In front of a drone's foremost propeller stands a light fence, so that brushing a wall does not bring the blades into contact. It has an upper and a lower rim, alike; that rim is your part, 300 a year.

Datum: the propeller's axis, angles from straight ahead. The blade tips sweep a radius of 457 mm. Three round posts, 4 mm thick, join the rims at a radius of 565 mm, at -28.5°, 0° and 28.5°. Their ends are flat and threaded M2.5. Cover at least 70° in all, and stay at least 80 mm clear of the tips.

It only has to bear a graze. Every gram counts, as it sits more than a metre ahead of the drone's centre. It is used outdoors in spray.

Weight so far forward matters more than strength here, so the rim is a thin flat strip: 4 mm wide and 2 mm thick, about 17 g. I take 7075-T6 because a slender strip must spring back from a graze and not stay bent.

It is laser-cut as a finished arc from flat sheet, so nothing has to be rolled to radius. The edges are brushed before anodising.

The strip's middle follows the posts at 565 mm. It spans 74°, running 8.5°, or 84 mm, past each outer post. The ends are rounded so that they slide along a wall.

A 2.9 mm screw hole would leave almost nothing of a 4 mm strip. At each post it therefore swells to a 7 mm eye, with 2 mm of metal round the hole. Even at the eyes it stays 104 mm outside the blade tips.

The part in build123d (millimetres):

```python
"""Guard arc."""

from math import cos, radians, sin
from build123d import *

def polar(radius, angle):
    return radius * cos(radians(angle)), radius * sin(radians(angle))


CLEAR = {2.5: 2.9, 3: 3.4, 4: 4.5, 5: 5.5, 6: 6.6, 8: 8.2, 10: 10.2}
GUARD_R = 565
GUARD_SPAN = 37
GUARD_POSTS = (-28.5, 0, 28.5)
ARC_W, ARC_T, ARC_EYE = 4, 2, 7


def pierce(spots, d):
    with Locations(*spots):
        Circle(d / 2, mode=Mode.SUBTRACT)


eyes = [polar(GUARD_R, angle) for angle in GUARD_POSTS]
with BuildPart() as arc:
    with BuildSketch():
        with BuildLine(mode=Mode.PRIVATE) as middle:
            CenterArc((0, 0), GUARD_R, -GUARD_SPAN, 2 * GUARD_SPAN)
        SlotArc(middle.edge(), ARC_W)
        with Locations(*eyes):
            Circle(ARC_EYE / 2)
        pierce(eyes, CLEAR[2.5])
    extrude(amount=ARC_T)

result = arc.part
```
